In a home battery two columns of cells stand side by side and are squeezed from above. Please design the wall that ties the clamping plate to the deck: four a pack, 8,000 a year.

Datum: deck top z = 0; back panel's inner face y = 0, forward positive.

- One flat face carries a glued insulating sheet against the cells.
- Two of the walls share the 24 mm gap between the columns. The other two stand outside, in 25 mm of room.
- At the top each wall holds a tapped bar, 20 mm wide, 6 thick, from y = 5 to 203.5. Its upper face is at z = 611.7, and the plate is bolted flat onto it. The middle pair shares one bar.
- The wall must also be tied to the deck and the back panel.
- A bare live link crosses in front of the middle pair at y = 222.7. Stay 10 mm clear.

Pull along the height: up to 4 kN. Dry indoor air.

The wall is a tie, so thin sheet is enough: 2 mm DC01, laser cut, folded to a channel and welded. Its section is (208.5 + 2 × 10) × 2 = 457 mm², and 4 kN gives 9 MPa. The bar is bolted flat to the plate, which keeps an outer bar from tilting and bending its wall.

The channel is 12 mm deep, half of the gap. The middle pair therefore meets toe to toe and forms a box, 20 mm wide inside, which just takes the shared bar. The same piece, turned round, serves outside.

The rear flange lies flat on the back panel and gives the weld a land. The front flange ends at y = 208.5, 14 mm behind the live link.

The wall is 608.7 mm high, so the bar stands 3 mm proud. The plate then bears on the bar and not on a sheet edge or a weld.

The part in FreeCAD (millimetres):

```python
"""Bay wall. A channel open to +y; its web ties the clamping plate to the deck.

z = 0 is the deck's top, as in the brief. x runs along the brief's y, with its zero at y = 104.25, the wall's middle.
y runs across the pack: the face toward the cells is at 0, and the flanges point away from them.
"""

import math

import FreeCAD as App
import Part
from FreeCAD import Vector

DEPTH = 260
SHEET, FRAME = 1.5, 2  # steel for body and front, and for the inner frame
BACK_Y = DEPTH / 2
CELL_T = 71.7
ROWS = 8
LINER = 0.5
PAD_FITTED = 2.1
PITCH = CELL_T + LINER + 2 * PAD_FITTED
WALL_W, WALL_FRONT = 12, -80  # two walls stand toe to toe in the middle, and the cells are set against these
WALL_D = BACK_Y - SHEET - WALL_FRONT
WALL_BAR_PROUD = 3
STACK_H = ROWS * PITCH + LINER


def channel(width, height, t):
    """Section of a folded sheet, open to +y; the inside radius is t."""
    x = width / 2
    r = 2 * t  # outside radius
    bend = x - r  # both bends are centred at (+-bend, r)

    def arc(start, side, radius, end):
        k = radius * math.sqrt(0.5)
        return Part.Arc(Vector(*start), Vector(side * (bend + k), r - k), Vector(*end)).toShape()

    def line(start, end):
        return Part.LineSegment(Vector(*start), Vector(*end)).toShape()

    return Part.Face(Part.Wire([
        line((-x, height), (-x, r)),
        arc((-x, r), -1, r, (-bend, 0)),
        line((-bend, 0), (bend, 0)),
        arc((bend, 0), 1, r, (x, r)),
        line((x, r), (x, height)),
        line((x, height), (x - t, height)),
        line((x - t, height), (x - t, r)),
        arc((x - t, r), 1, t, (bend, t)),
        line((bend, t), (-bend, t)),
        arc((-bend, t), -1, t, (-x + t, r)),
        line((-x + t, r), (-x + t, height)),
        line((-x + t, height), (-x, height)),
    ]))


wall = channel(WALL_D, WALL_W, FRAME).extrude(Vector(0, 0, STACK_H - WALL_BAR_PROUD))

result = wall
Part.show(result)
```
